Owners drop this insert into a pool robot's dirt basket when the water is silty, and lift it out to rinse. It carries fibre mats on its outside.

Datum: top face of the basket's rim, sizes in mm.

- Basket inside its mesh: 117 × 275 at the rim, narrowing 1° a side, floor 158.3 down.
- Mats, 5 thick, to be welded on: two of 246 × 152 on the long walls, two of 88 × 79 on the lower part of the short walls. The rest of the short walls stays open as a bypass.
- Handle lugs stand 280.8 apart across the long direction. The folded handle lies on the rim along one long wall, 60.5 from the centre.
- A cover with a skirt of 102 × 260 sits on top; about 15 N presses it down.
- A flap inside, 134 below the rim, reaches 48 from the centre toward one long wall.
- Pressure across the mats: about 1 kPa, outward, as the water enters through the flap and leaves through the walls.
- Keep 3.5 litres for dirt.
- 40,000 a year.

The mats need an open frame that touches the basket only at the rim. It is polypropylene, which stands pool water and takes the welded mats. Four slides in the injection mould form the side windows.

The walls taper 1° with the basket and stay 5 mm inside its mesh, exactly the mats' thickness. They are 2 mm thick, so about 3.9 litres remain inside, and the flap passes with about 1 mm to spare. There is no floor: the walls end 0.3 mm above the basket's own. That slit leaks far less than the bypass.

A flange 2 mm thick, 120 mm wide and 278 mm long rests on the rim, between the handle lugs and 0.4 mm clear of the folded handle. The cover stands on it, with its skirt about 0.6 mm inside the walls.

Twenty-four windows, 65 mm high, leave bars 6 mm wide. They give the welds a land. They do not back the mats: the water flows outward, so 1 kPa, which is 37 N on a long wall, presses the mats against the basket's mesh and the basket's wall behind it.

The part in CadQuery (millimetres):

```python
"""Fine filter frame. An insert for fine silt; it lifts out for rinsing. Its bypass keeps the loss near 1 kPa however the mats load up, so that the pumps always hold the robot on a wall.
Drawn in its place in the robot: the top of the basket's rim is z = 192.5, the basket's middle is x = 77, y = 0, and the long walls run along y."""

import math
import cadquery as cq

DRAFT = 1
REAR_DECK = 190
BASKET_X, BASKET_LENGTH, BASKET_WIDTH, BASKET_FLOOR, BASKET_WALL, BASKET_RIM = 77, 122, 280, 32, 2.2, 2.5
MESH_THICK = 0.3
MAT_THICK = 5

RIM_TOP = REAR_DECK + BASKET_RIM
MAT_TOP, MAT_FOOT = REAR_DECK - 2, BASKET_FLOOR + 4


def basket_wall(depth, z0, z1):
    """The basket's taper, that far inside its outer face."""
    less = 2 * depth + 2 * (REAR_DECK - z0) * math.tan(math.radians(DRAFT))
    profile = (
        cq.Sketch()
        .rect(BASKET_LENGTH - less, BASKET_WIDTH - less)
        .vertices()
        .fillet(max(13 - depth, 4.5))
    )
    top = cq.Plane(origin=(BASKET_X, 0, z0), xDir=(1, 0, 0), normal=(0, 0, -1))
    return cq.Workplane(top).placeSketch(profile).extrude(z0 - z1, taper=DRAFT)


def basket_windows(depth, turn):
    """The windows of one sloping wall, drawn on a frame with z pointing out and y up."""
    lean, middle = math.radians(DRAFT), (MAT_TOP + MAT_FOOT) / 2
    less = depth + (REAR_DECK - middle) * math.tan(lean)
    reach, width = ((BASKET_LENGTH, BASKET_WIDTH), (BASKET_WIDTH, BASKET_LENGTH))[turn % 2]
    count = 2 if turn % 2 else 4
    tall, bar = (MAT_TOP - MAT_FOOT - 22) / 2, 6
    pitch = (width - 34 - 4) / count
    windows = (
        cq.Sketch()
        .rarray(pitch, tall + bar, count, 2)
        .rect(pitch - bar, tall)
        .reset()
        .vertices()
        .fillet(3)
    )
    side = cq.Plane(
        origin=(BASKET_X + reach / 2 - less, 0, middle),
        xDir=(0, 1, 0),
        normal=(math.cos(lean), 0, -math.sin(lean)),
    )
    return (
        cq.Workplane(side)
        .workplane(offset=-3.5)
        .placeSketch(windows)
        .extrude(4)
        .rotate((BASKET_X, 0, 0), (BASKET_X, 0, 1), 90 * turn)
    )


FINE_DEPTH, FINE_FLANGE = BASKET_WALL + MESH_THICK + MAT_THICK, 1

frame = (
    basket_wall(FINE_DEPTH, RIM_TOP + 1, BASKET_FLOOR + BASKET_WALL + 0.3)
    .union(basket_wall(FINE_FLANGE, RIM_TOP + 2, RIM_TOP))
    .cut(basket_wall(FINE_DEPTH + 2, RIM_TOP + 3, BASKET_FLOOR))
)
for turn in range(4):
    frame = frame.cut(basket_windows(FINE_DEPTH, turn))

result = frame
```
